This plate carries the motor and gears of a mains hour meter beneath a frame deck, whose underside is the height datum; x and y run from the meter's axis. Three gears with 1.8 mm bores, 3.3 mm tall, stand at (-3.18, 9.59), (-4.43, 2.50) and (-7.59, -3.97), undersides at -3.6, -5.3 and -7.0; a rocker of equal bore and height at (-11.30, -16.64), -3.6; a 2 mm worm pin at (-8.6, 15.2), foot at -6.7, under a worm starting at -1.9; and a 4 x 2 mm rotor bush at (-11.30, -10.14), top at -7.3. The 1.5 mm thick deck has stud holes at least 2.3 mm wide at (4.5, 14), (4.5, -9) and (-14.5, 2), two 1 mm stator sheets have 1.6 mm holes at x = -8.30 and 0.70, y = -2.79 (top -13.2) and -17.49 (top -14.2), and 0.7 mm resistor leads pass at (-1.45, 1) and (-1.45, 16); the housing around the plate is 47.2 mm round inside, with flats 41.1 mm apart, less a terminal bay beyond x = 11.4 and two ribs that reach in to x = -18.3 at y = -8 and 8; V-0, -10 to 50 °C, 100,000 yearly.

The three gears' centres sit in one moulding, so no assembly step can shift them. Glass-filled V-0 PBT keeps them in place beside a warm resistor.

The plate is 1.5 mm thick. Each gear and the rocker gets a 1.6 mm pin, 0.2 mm under its bore, on a pedestal of the right height. Moulded pins save four steel ones; the price is that gears run on glass-filled plastic, which needs a life test. The worm's pin is a separate piece, held 4.7 mm deep in a boss.

Three pillars reach the deck, cored from below to keep their walls even. Four stand-offs hang down to the stator. All seven are to be moulded with straight studs, which are heat-staked, so neither joint needs a screw. The program draws them after staking, with heads 3.4 mm wide at the deck and 2.7 mm at the stator, which can't pass the holes. Before the mould is made, each stud and its head must be changed to a straight stud 2.9 mm long. The bush sits in a 3.98 mm seat on a 0.8 mm floor, with a 2.3 mm hole for the shaft. Two 1 mm holes take the resistor's leads.

CAD program (CadQuery, mm):

```python
"""Motor plate, with its studs already staked. Heights run up from the meter's back; the deck's underside is at 21."""

import math
import cadquery as cq

DRAFT = 0.5
WALL = 1.5
TIGHT = 0.02
ROOM_D, ROOM_FLATS = 47.6, 41.5
COUNT_M = 0.6
WHEEL_TEETH = 20
TRAIN_M, PINION_TEETH, GEAR_TEETH, WORM_GEAR_TEETH = 0.4, 12, 24, 27
GEAR_W, PINION_W, GEAR_Z, GEAR_STEP = 1.3, 2, 14, 1.7
WORM_R = 2.6
WORM_Y = 15.2
PIN_D, WORM_PIN_D, WORM_PIN_L, WORM_PIN_Z = 1.6, 2, 20, 14.3
LINK_ANGLES = (-46, -100, -116, -121)  # from the worm, axis by axis, to the rotor
LINK_TEETH = (WORM_GEAR_TEETH, GEAR_TEETH, GEAR_TEETH, GEAR_TEETH)
AXES = [cq.Vector(-COUNT_M * WHEEL_TEETH / 2 - WORM_R, WORM_Y)]
for teeth, angle in zip(LINK_TEETH, LINK_ANGLES):
    link, a = TRAIN_M * (teeth + PINION_TEETH) / 2, math.radians(angle)
    AXES.append(AXES[-1] + cq.Vector(link * math.cos(a), link * math.sin(a)))
WORM, *GEARS, ROTOR = AXES
WORM_Z, *GEAR_LEVELS = (GEAR_Z + k * GEAR_STEP for k in (3, 2, 1, 0))
BUSH_D, BUSH_BORE, BUSH_L, BUSH_BOSS, FLOOR = 4, 1.5, 2, 6.4, 0.8  # ISO 2795 bushes; their thin oil damps the start
STATOR_Z = 6.8
IRON_T = 1
COIL_X = 12.5
STUDS, STUD_D = ((3, 7.35), (12, 7.35)), 1.5
COIL_PIN_D = 1
COIL_PINS = ((-3.5, 3.2), (3.5, 3.2))
ROTOR_PINION_W = 3
CAM_W = 2.5
STOP_REACH = 6.5
STOP, STOP_Z = ROTOR - cq.Vector(0, STOP_REACH), GEAR_LEVELS[0]
PLATE_Z, DECK_Z = 12.1, 21
PLATE_TOP = PLATE_Z + WALL
ROTOR_PINION_Z = PLATE_TOP + 0.2
BUSH_Z = (ROTOR_PINION_Z - 0.1 - BUSH_L, ROTOR_PINION_Z + ROTOR_PINION_W + CAM_W + 0.3)  # the pinion between them sets the rotor's end play
PILLARS, SPIGOT_D = ((4.5, 14), (4.5, -9), (-14.5, 2)), 2.2
HEAD_H, HEAD_OVER = 0.6, 0.6  # of the heat-staked studs
LEAD_D = 0.7
LEAD_PITCH = 15
RESISTOR = cq.Vector(ROTOR.x + COIL_X + COIL_PINS[0][0] + (COIL_PIN_D + LEAD_D) / 2, 1)
LEAD_END = RESISTOR + cq.Vector(0, LEAD_PITCH)


def post(at, d, start, end):
    """A round boss with draft."""
    x, y = at
    h = abs(end - start)
    top_r = d / 2 - h * math.tan(math.radians(DRAFT))
    up = cq.Vector(0, 0, 1 if end > start else -1)
    return cq.Workplane(obj=cq.Solid.makeCone(d / 2, top_r, h, cq.Vector(x, y, start), up))


def cylinder(at, z, d, h):
    """A round bar from the height z, downward if h is negative."""
    x, y = at
    return cq.Workplane("XY", origin=(x, y, z)).circle(d / 2).extrude(h)


def stud_seats():
    """Where each lamination's upper face meets a stud of the motor plate."""
    return [
        (ROTOR.x + x, ROTOR.y + side * y, STATOR_Z + IRON_T * (side > 0))
        for side in (-1, 1)
        for x, y in STUDS
    ]


def xy(v):
    """The plan position of an axis."""
    return v.x, v.y


plate = (
    cq.Workplane("XY", origin=(0, 0, PLATE_Z))
    .center(-5.2, 0)
    .rect(24.2, ROOM_FLATS - 1.6)
    .extrude(WALL)
    .intersect(cylinder((0, 0), PLATE_Z, ROOM_D - 2, WALL))
)
for lead in (RESISTOR, LEAD_END):
    plate = plate.cut(cylinder(xy(lead), PLATE_Z, 1, WALL))

# The seat of the rotor's lower bush
plate = (
    plate.union(post(xy(ROTOR), BUSH_BOSS, PLATE_Z, BUSH_Z[0] - FLOOR))
    .cut(cylinder(xy(ROTOR), BUSH_Z[0], BUSH_D - TIGHT, BUSH_L))
    .cut(cylinder(xy(ROTOR), BUSH_Z[0], BUSH_BORE + 0.8, -2 * FLOOR))
)

# Pins on pedestals for the gears and the reverse stop, and the boss for the worm's pin
for at, z in zip([*GEARS, STOP], [*GEAR_LEVELS, STOP_Z]):
    plate = plate.union(post(xy(at), 3.2, PLATE_TOP, z))
    plate = plate.union(cylinder(xy(at), z, PIN_D, GEAR_W + PINION_W))
plate = plate.union(post(xy(WORM), 4.6, PLATE_TOP, WORM_Z - 0.1))
plate = plate.cut(cylinder(xy(WORM), WORM_PIN_Z, WORM_PIN_D - TIGHT, WORM_PIN_L))

# Hollow pillars to the frame, and stand-offs for the stator
for at in PILLARS:
    plate = plate.union(post(at, 4.2, PLATE_TOP, DECK_Z))
    plate = plate.cut(post(at, 1.9, PLATE_Z, DECK_Z - WALL))
for x, y, z in stud_seats():
    plate = plate.union(post((x, y), 2.8, PLATE_Z, z))

studs = [(at, DECK_Z, SPIGOT_D, WALL, 1) for at in PILLARS]
studs += [((x, y), z, STUD_D, IRON_T, -1) for x, y, z in stud_seats()]
for at, z, d, grip, way in studs:
    head = d + 2 * HEAD_OVER
    plate = plate.union(cylinder(at, z, d, way * grip))
    plate = plate.union(cylinder(at, z + way * grip, head, way * HEAD_H))

result = plate
```
